Each of the 24 slots in a motor's stator core needs insulation between its copper wires and the earthed steel, good for 450 V and 130 °C; that makes 480,000 pieces a year. Measured from the motor's axis, the slot is 5.8 mm wide at 38.7 mm radius, widens outward to about 8.5 mm and ends in a round of 4.3 mm radius centred at 49.6 mm; the core is 120 mm long, and the coils begin to turn across 3.5 mm beyond each of its end faces. Wires enter through a mouth on the axis side, which is then shut by a wedge 5.2 mm wide and 1 mm thick, lying between the insulated slot walls from 38.7 mm radius outward.

The wedge sets the thickness. It leaves 5.8 - 5.2 = 0.6 mm at the narrow end of the slot, or 0.3 mm a side. Film of 0.25 mm fits there with a little clearance; 0.35 mm would not go in. Polyester film of that gauge withstands many times 450 V and suits 130 °C.

The piece is a plain U that follows the slot's walls and round end, and stays open toward the mouth so that the wires can be drawn in. It has one section from end to end, so a rectangle of film, cut and folded hot round a former, is enough, with no waste in cut-outs.

It is 126 mm long. The 3 mm that stand out at each end keep the wires off the sharp edge of the steel, and still end short of where the coils turn at 3.5 mm.

The part in OpenSCAD (millimetres):

```openscad
// Slot liner.

$fn = 96;

CORE_X = 77;
CORE_L = 120;
SLOTS = 24;
SLOT_TOP = 38.7;
SLOT_CENTRE = 49.6;
SLOT_R = 4.3;
LINER_T = 0.25;
LINER_CUFF = 3;

ARC_STEPS = 130;

function polar(r, angle) = [r * cos(angle), r * sin(angle)];

function lean(depth, angle) = depth * tan(angle);

// Places a profile across the first axis, at x.
module across(x) {
    translate([x, 0, 0]) rotate([90, 0, 90]) children();
}

// A stator slot between parallel teeth, lying along the first axis.
module slot(inset, top) {
    r = SLOT_R - inset;
    end = 90 + 180 / SLOTS;
    uv = polar(r, end);
    half = uv[1] - lean(SLOT_CENTRE + uv[0] - top, 180 / SLOTS);
    polygon(concat(
        [[top, half], [top, -half]],
        [for (i = [0 : ARC_STEPS])
            [SLOT_CENTRE, 0] + polar(r, -end + 2 * end * i / ARC_STEPS)]
    ));
}

across(CORE_X - LINER_CUFF)
    linear_extrude(height = CORE_L + 2 * LINER_CUFF)
        difference() {
            slot(0.02, SLOT_TOP + 0.05);
            slot(0.02 + LINER_T, SLOT_TOP);
        }
```
